Through an opening in a robot's turning column, fitters reach eight M10 screws and their washers, which stand within a 112 mm circle. The opening needs a lid.

- Opening: bore 114.2 mm, widened at its top to 117.2 mm over a depth of 2.5 mm. Round it lies a flat seat, 139 mm in diameter.
- M4 threads in the seat, right through its 10 mm wall to the inside, 64 mm from the centre, at -80°, 0° and 80° from the rear. A driver reaches no others, because the arm's shoulder hangs over the front half.
- Headroom: about 40 mm above the seat. The lid goes in from the rear.
- Sealing to IP67; inside there may be 0.1 bar of overpressure.
- No other load. 400 a year.

With screws at the rear only, a flat gasket would be pressed unevenly and leak at the front. I make the lid a plug with an O-ring round it. The ring is squeezed between the lid's side and the bore, so sealing doesn't depend on how hard each screw pulls. The screws stand outside the ring, in threads that open to the inside, so at each closing they go in with fresh thread locker, which seals them.

The plug is 114 mm in diameter and 6 mm deep. It passes the 2 mm O-ring in the widened top of the bore and is guided by the bore below. A flange 138 mm in diameter and 3 mm thick rests on the seat and has three 4.5 mm holes.

Overpressure acts out to the ring's 117.2 mm and lifts the lid with 0.01 N/mm² × 10,800 mm² = 108 N, which three M4 hold easily. At 9 mm in all, the lid slides in under the shoulder and drops into place.

Both diameters are round and concentric, so it is turned from 6061-T6, drilled in a jig and painted on the flange's top and edge only. The plug and the flange's underside are masked: paint there would take up the plug's 0.1 mm of play all round and spoil the face on which the ring seals.

The part in CadQuery (millimetres):

```python
"""Turret lid. z = 0 is the plug's lower face, 6 mm below the seat; z points up and x to the rear."""

import math
import cadquery as cq

LEAD = 0.5  # lead-in chamfers


def polar(r, angle, x=0, y=0):
    return x + r * math.cos(math.radians(angle)), y + r * math.sin(math.radians(angle))


CLEAR = {3: 3.4, 4: 4.5, 5: 5.5, 6: 6.6, 8: 9, 10: 11}

LID_D = 138
LID_BORE = 114
LID_HOLES = [polar(64, angle) for angle in (-80, 0, 80)]  # behind the arm's shoulder, where a driver reaches them
LID_SPIGOT, LID_FLANGE = 6, 3

spigot = cq.Workplane("XY").circle(LID_BORE / 2).extrude(LID_SPIGOT).faces("<Z").edges().chamfer(LEAD)
flange = (
    cq.Workplane("XY", origin=(0, 0, LID_SPIGOT))
    .circle(LID_D / 2)
    .extrude(LID_FLANGE)
    .edges("%CIRCLE")
    .chamfer(LEAD)
)
screws = (
    cq.Workplane("XY", origin=(0, 0, LID_SPIGOT))
    .pushPoints(LID_HOLES)
    .circle(CLEAR[4] / 2)
    .extrude(LID_FLANGE)
)

result = spigot.union(flange).cut(screws)
```
